Background: in a bellows-sealed vacuum valve, one plate closes the top of the body and holds the fixed end of the bellows. It is trapped between body and bonnet. Heights are from the body's top face.

Requirements:
- Body: 57 mm face, 38 mm bore, with a recess 43 mm across and 1.5 mm deep for a 37 x 2 mm O-ring. The ring must come out with the plate.
- Bellows: 34 mm outside, 22 mm inside, leaf 0.1 mm, edge-welded at 5.0 mm below the face.
- Bonnet: face at 4.0 mm above, with a spigot 32.9 mm across and 1.2 mm long to be centred.
- Four M4 screws pass through on a 50 mm circle.
- A guide bush, 22.04 mm across, is pressed in from above; its 23 mm shoulder rests at 2.0 mm.
- Vacuum below, air above; baked to 150 °C.
- 3,000 a year.

This plate centres three things on one axis, so I turn it from 316L bar and only drill the four 4.5 mm screw holes separately.

Below the 57 mm disc a 37.9 mm spigot enters the body with 0.1 mm of play. The O-ring is stretched onto it and so lifts out with the plate. A 0.6 mm chamfer leads the spigot and ring in.

The bellows leaf is only 0.1 mm thick, and a solid plate would draw the heat away from its weld. I leave a lip 0.7 mm thick, 34 mm across like the bellows, with a relief 1.1 mm wide and 1.2 mm deep behind it.

On top, a recess 33 mm across and 2 mm deep centres the bonnet. Its floor carries the guide's shoulder, and the 22 mm bore below it grips the guide.

The model, in build123d:

```python
"""Bellows plate."""

from build123d import *

EDGE, FIT = 0.3, 0.1  # broken edges; play of the spigot in the body's bore
SHELL_BORE = 38
TOP_D = 57
PLATE_T = 4
SCREWS = 4
SCREW_CIRCLE = 50
SCREW_HOLE = 4.5
REGISTER_D = 33
REGISTER = 2
LEAD_IN = 0.6
BELLOWS_D, BELLOWS_BORE = 34, 22
LIP_T, RELIEF_W, RELIEF_D = 0.7, 1.1, 31.6  # weld lip, and the relief behind it
PLATE_NECK = 5
SCREW_PLACES = PolarLocations(SCREW_CIRCLE / 2, SCREWS, 45).locations


def rim(part, d, z):
    """The round edges of diameter d at height z."""
    return [e for e in part.edges().filter_by(GeomType.CIRCLE) if abs(e.radius - d / 2) < 1e-4 and abs(e.arc_center.Z - z) < 1e-4]


def barrel(d, z0, z1, mode=Mode.ADD):
    """A cylinder on the z axis from z0 to z1."""
    add(Solid.make_cylinder(d / 2, z1 - z0, Plane.XY.offset(z0)), mode=mode)


lip = LIP_T - PLATE_NECK
with BuildPart() as plate:
    with BuildSketch():
        Circle(TOP_D / 2)
        with Locations(SCREW_PLACES):
            Circle(SCREW_HOLE / 2, mode=Mode.SUBTRACT)
    extrude(amount=PLATE_T)
    barrel(SHELL_BORE - FIT, lip + RELIEF_W, 0)  # centres the plate; the O-ring is stretched onto it
    chamfer(rim(plate, SHELL_BORE - FIT, lip + RELIEF_W), LEAD_IN)
    barrel(RELIEF_D, lip, lip + RELIEF_W)
    barrel(BELLOWS_D, -PLATE_NECK, lip)
    barrel(BELLOWS_BORE, -PLATE_NECK, PLATE_T, Mode.SUBTRACT)
    barrel(REGISTER_D, PLATE_T - REGISTER, PLATE_T, Mode.SUBTRACT)
    chamfer(rim(plate, TOP_D, 0) + rim(plate, TOP_D, PLATE_T), EDGE)

result = plate.part
```
